Two loudspeakers stand behind the nose of a patrol robot and talk to passengers through holes in its shell. They need a support from the floor plate, since the shell is lifted off for service.

Datum: the floor plate's top face at 104.8 mm above ground; y is measured rearward from the drive axle.
- Speaker centres: 62 mm to each side, 353 mm above ground, facing ahead. Their flanges seat at y = -441.
- Each speaker needs a 48 mm cut-out and four M3 screws on a 42 mm square. It weighs 106 g and reaches 32 mm back.
- The floor plate has two M5 threads, 60 mm to each side at y = -422.
- A computer starts at y = -370. The shell's inside is at about y = -460 at speaker height.

Allow for 5 g shocks from floor joints. Fifty a year.

Both speakers face the same way in one plane, so a single bent sheet can carry them: an L with an upright 281 mm high and a foot 31 mm long. At 50 a year it is laser-cut and bent once, with no tool of its own. 5052-H32 bends well and needs no coating here.

The sheet is 3.04 mm thick, which gives the M3 screws six turns of thread, so no loose nuts are needed behind the speakers. It is 190 mm wide, enough for both flanges. The foot points rearward under the speakers, which leave about 200 mm above its screws for a short key.

A window of 110 × 170 mm saves about 150 g and leaves two legs of 40 mm. They are the weakest section. At 5 g the speakers and the sheet above bend them with about 3.7 N m. On 80 × 3.04² / 6 = 123 mm³ that is 30 MPa, far below yield.

The model, in build123d:

```python
"""Speaker bracket. z = 0 is the ground, so the foot lies on the floor plate at z = 104.76; y runs rearward from the drive axle."""

from build123d import *

def four(a, b, x=0, y=0):
    """The corners of a rectangle, a and b to each side of its middle."""
    return [(x + i * a, y + j * b) for i in (1, -1) for j in (-1, 1)]


def both(points):
    """Each point and its mirror image across x = 0."""
    return [(side * x, y) for side in SIDES for x, y in points]


SIDES = (1, -1)  # the robot's left, its right
DOWN = (Align.CENTER, Align.CENTER, Align.MAX)
CLEAR = {3: 3.4, 4: 4.5, 5: 5.5, 6: 6.6, 8: 9}  # ISO 273 medium
SPEAKER_X = 62
SPEAKER_Z = 353
BASE_Z, PLATE_T = 100, 4.76
FLOOR = BASE_Z + PLATE_T
THICK_T, SHEET_T, THIN_T = 3.04, 2.28, 1.9
BEND_R = {THICK_T: 4, SHEET_T: 2.5, THIN_T: 4}
SPEAKER_Y, SPEAKER_PLATE, SPEAKER_FOOT = -441, (190, 386), (60, -422)  # its face; width, top; its screws


def spot(at, way, across=None):
    """A place whose z axis points along way."""
    return Plane(origin=at, x_dir=across, z_dir=way).location


def bore(diameter, depth):
    """A hole down from each current location."""
    Cylinder(diameter / 2, depth, align=DOWN, mode=Mode.SUBTRACT)


def rounded(points, radius=0):
    """A face through (u, v) or (u, v, radius) corners."""
    corners = [(*p, radius)[:3] for p in points]
    turn = sum(a[0] * b[1] - b[0] * a[1] for a, b in zip(corners, corners[1:] + corners[:1]))
    with BuildSketch(mode=Mode.PRIVATE) as shape:
        Polygon(*[c[:2] for c in (corners if turn > 0 else corners[::-1])], align=None)
        for u, v, r in corners:
            if r:
                fillet(shape.vertices().sort_by_distance((u, v, 0))[0], r)
    return shape.sketch


def slab(width, front, back, radius):
    """A rounded rectangle, centred in x, from front to back."""
    return rounded([(width / 2, front), (width / 2, back), (-width / 2, back), (-width / 2, front)], radius)


def sheet_section(path, thickness, radii):
    """The section of a bent sheet whose middle runs along path, with these inner radii."""
    points = [Vector(p) for p in path]
    ways = [(b - a).normalized() for a, b in zip(points, points[1:])]
    lefts = [Vector(-w.Y, w.X) for w in ways]
    sides = []
    for side in SIDES:
        row = [(points[0] + lefts[0] * side * thickness / 2, 0)]
        for k, r in enumerate(radii):
            mitre = (lefts[k] + lefts[k + 1]) / (1 + lefts[k].dot(lefts[k + 1]))
            inside = ways[k].cross(ways[k + 1]).Z * side > 0
            row.append((points[k + 1] + mitre * side * thickness / 2, r if inside else r + thickness))
        sides.append([*row, (points[-1] + lefts[-1] * side * thickness / 2, 0)])
    return rounded([(p.X, p.Y, r) for p, r in sides[0] + sides[1][::-1]])


def bent(path, thickness, radii, width):
    """A strip along x, bent to a path in y and z."""
    with BuildPart(mode=Mode.PRIVATE) as strip:
        extrude(Plane.YZ * sheet_section(path, thickness, radii), width / 2, both=True)
    return strip.part


def level(at, normal):
    """A place on a wall, its z outward and its x level."""
    return spot(at, normal, Vector(0, 0, 1).cross(Vector(normal)))


def strip(path, thickness, width, radius=None):
    return path, thickness, [radius or BEND_R[thickness]] * (len(path) - 2), width


def pierce(thickness, *rows):
    """Rows of (diameter, places on a face of the sheet)."""
    for diameter, places in rows:
        with Locations(*places):
            bore(diameter, thickness)


def window(place, width, length, thickness):
    extrude(Plane(place) * slab(width, -length / 2, length / 2, 10), -thickness, mode=Mode.SUBTRACT)


def at_height(points, z, down=False):
    return [Pos(x, y, z) * Rot(X=180 * down) for x, y in points]


SPEAKER_STRIP = strip([(SPEAKER_FOOT[1] + 12, FLOOR + THICK_T / 2), (SPEAKER_Y + THICK_T / 2, FLOOR + THICK_T / 2), (SPEAKER_Y + THICK_T / 2, SPEAKER_PLATE[1])], THICK_T, SPEAKER_PLATE[0])
SPEAKER_PLACES = [level((side * SPEAKER_X, SPEAKER_Y, SPEAKER_Z), (0, -1, 0)) for side in SIDES]
SPEAKER_SCREWS = [place * Pos(*point) for place in SPEAKER_PLACES for point in four(21, 21)]

with BuildPart() as bracket:
    add(bent(*SPEAKER_STRIP))
    pierce(THICK_T, (48, SPEAKER_PLACES), (3, SPEAKER_SCREWS), (CLEAR[5], at_height(both([SPEAKER_FOOT]), FLOOR + THICK_T)))
    window(level((0, SPEAKER_Y, 222), (0, -1, 0)), 110, 170, THICK_T)

result = bracket.part
```
